This box carries one eyepiece of a stereo microscope and its two prisms, and swings to suit the user's eyes. The origin is the pivot axis at the foot, x toward the other box. A bush with an M14 x 1 thread, up to 5.3 mm high, enters from below. A 2.5 mm peg at (0, 13) stands 2 mm up into the foot when the box is fully open, and must stop it there and after 42 degrees of closing. The plane midway between the boxes is at x = 21.9 at the foot and leans 6 degrees away going up. The prism shelf rests 18.5 mm up on M2 screws at (-8, -7.5) and (-19.5, 18.5), and is shifted in its 3 mm holes until the image stands still as the box swings; the prisms, 29 x 14 mm, centred on (-7, 3) and (-11, 13), reach from 6.7 to 35.3 mm. A lid at 47 mm, with M2 screws at (7, 7.3), (-16.5, -13.5) and (-29.5, 18), holds the eyepiece over (-8, 20). Dust must stay out. Quantity: 3,000 a year.

A deep thin box with posts and ledges inside suits die casting. It is A380 with 2.2 mm walls, painted outside and black inside against stray light. Beside the pivot, the room for shifting the upper prism thins the wall to about 1.65 mm at the floor, which can still be cast.

The floor is 5.5 mm thick to take the bush's thread. An arc groove in the foot, 3 mm wide and 2.5 deep on a 13 mm radius, runs round the peg, and its ends stop the swing at 0 and 42 degrees.

The outline follows three circles round the prisms and the eyepiece. Closed, the boxes come nearest at the foot, so the outline is drawn in there and clears the middle plane by 0.5 mm. The top's outline carried straight down would cross that plane by 3 mm. The taper also serves as draft.

Two ledges are milled flat at 18.5 mm for the shelf. Three posts carry the lid's screws. All five M2 threads are 5.5 mm deep.

CAD program (FreeCAD, mm):

```python
"""Left housing."""

from math import acos, atan2, cos, degrees, hypot, radians, sin, tan

import FreeCAD as App
import Part
from FreeCAD import Vector

DRAFT, CORE_DRAFT, STOCK = 1, 2, 0.4
PIVOT_M = 14
PEG_D = 2.5
PEG_R = 13
CLOSING = 42
HOUSING = [(8, 20, 17.5), (0, -7, 11.5), (11, 7, 24.5)]  # the outline runs round these circles
HOUSING_FOOT = [(9.5, 18.7, 16), (0, -7, 10.2), (11, 7, 23.2)]  # drawn in at the foot, where the housings come nearest when closed
HOUSING_H = 47
HOUSING_WALL = 2.2
FLOOR_T = 5.5
LID_SCREWS = [(-7, 7.3), (16.5, -13.5), (29.5, 18)]
PRISM_W = 14
PRISM_Z = 21
SHELF_T = 5
SHELF_SCREWS = [(8, -7.5), (19.5, 18.5)]
PITCH = {2: 0.4, 2.5: 0.45, 3: 0.5, 4: 0.7, 5: 0.8, 6: 1, 8: 1.25, 10: 1.5}


def polar(r, angle, x=0, y=0):
    return (x + r * cos(radians(angle)), y + r * sin(radians(angle)))


def slope(length, angle):
    return length * tan(radians(angle))


def arc(a, b, c, z=0.0):
    return Part.Arc(Vector(*a, z), Vector(*b, z), Vector(*c, z)).toShape()


def belt(circles, inset=0.0, z=0.0):
    """The belt that runs anticlockwise round circles (x, y, r)."""
    ways = [degrees(atan2(b[1] - a[1], b[0] - a[0]) - acos((a[2] - b[2]) / hypot(b[0] - a[0], b[1] - a[1]))) for a, b in zip(circles, circles[1:] + circles[:1])]
    arcs = [[polar(r - inset, ways[k - 1] + (ways[k] - ways[k - 1]) % 360 * f, x, y) for f in (0, 0.5, 1)] for k, (x, y, r) in enumerate(circles)]
    outline = []
    for a, b in zip(arcs, arcs[1:] + arcs[:1]):
        outline += [arc(*a, z), Part.makeLine(Vector(*a[2], z), Vector(*b[0], z))]
    return Part.Wire(outline)


def handed(side, points):
    return [(side * x, *rest) for x, *rest in points][::side]


def loft(*wires):
    return Part.makeLoft(list(wires), True, True)


def drafted(circles, start, end, draft=DRAFT):
    """A belt drawn from z = start to end, narrowing as it goes."""
    return loft(belt(circles, 0, start), belt(circles, slope(abs(end - start), draft), end))


def peg(d, start, end, draft=CORE_DRAFT, at=(0, 0)):
    """A round boss or core from z = start down to end, narrowing as it goes."""
    h = start - end
    return Part.makeCone(d / 2, d / 2 - slope(h, draft), h, Vector(*at, start), Vector(0, 0, -1))


def tapped(m, thread):
    """The cutter for a tapped hole that goes down from the origin, with its drill point."""
    p = PITCH[m]
    d, depth = m - p, thread + 2 * p
    cutter = Part.makeCylinder(m / 2, thread + 0.5, Vector(0, 0, -thread))
    drill = Part.makeCylinder(d / 2, depth, Vector(0, 0, -depth))
    point = Part.makeCone(0, d / 2, 0.3 * d, Vector(0, 0, -depth - 0.3 * d))
    return cutter.fuse(drill).fuse(point)


PEG_GROOVE = (91 - CLOSING, 89, PEG_D + 0.5, 2.5)  # from, to, width, depth
SHELF_Z = PRISM_Z - SHELF_T / 2
LEDGE_D = 8


def cast_housing(side):
    outline, foot, top = handed(side, HOUSING), handed(side, HOUSING_FOOT), HOUSING_H + STOCK
    body = loft(belt(outline, 0, top), belt(foot, 0, -STOCK))
    cavity = loft(belt(outline, HOUSING_WALL, top), belt(foot, HOUSING_WALL, FLOOR_T))
    for x, y in handed(side, LID_SCREWS):
        boss = peg(5, top, FLOOR_T, -1, (x, y))
        boss.rotate(Vector(x, y, 0), Vector(0, 0, 1), degrees(atan2(-y, -x)))  # its seam lies buried in the wall
        cavity = cavity.cut(boss)
    for (x, y), (dx, dy) in zip(handed(side, SHELF_SCREWS)[::side], ((0, -12), (6 * side, 9))):  # ledges for the prism shelf
        cavity = cavity.cut(drafted([(x, y, 2.2), (x + dx, y + dy, 1.5)], SHELF_Z + STOCK, FLOOR_T, -CORE_DRAFT))
    cavity = cavity.fuse(peg(PRISM_W + 2.6, top, FLOOR_T, 0.7))  # room for the upper prism to be shifted
    return body.cut(cavity)


side = -1

# the foot and the top are machined flat
housing = cast_housing(side).common(Part.makeBox(200, 200, HOUSING_H, Vector(-100, -100, 0)))

first, last, wide, deep = PEG_GROOVE
if side < 0:
    first, last = 180 - last, 180 - first
middle, inner, outer = (first + last) / 2, PEG_R - wide / 2, PEG_R + wide / 2
groove = Part.Face(Part.Wire([
    arc(polar(outer, first), polar(outer, middle), polar(outer, last)),
    arc(polar(outer, last), polar(wide / 2, last + 90, *polar(PEG_R, last)), polar(inner, last)),
    arc(polar(inner, last), polar(inner, middle), polar(inner, first)),
    arc(polar(inner, first), polar(wide / 2, first - 90, *polar(PEG_R, first)), polar(outer, first)),
])).extrude(Vector(0, 0, deep))
housing = housing.cut(groove)

for x, y in handed(side, SHELF_SCREWS):
    housing = housing.cut(Part.makeCylinder(LEDGE_D / 2, STOCK, Vector(x, y, SHELF_Z)))

housing = housing.cut(Part.makeCylinder(PIVOT_M / 2, FLOOR_T + 2))

screw_hole = tapped(2, 5.5)
for screws, z in ((LID_SCREWS, HOUSING_H), (SHELF_SCREWS, SHELF_Z)):
    for x, y in handed(side, screws):
        housing = housing.cut(screw_hole.translated(Vector(x, y, z)))

result = housing.removeSplitter()
Part.show(result)
```
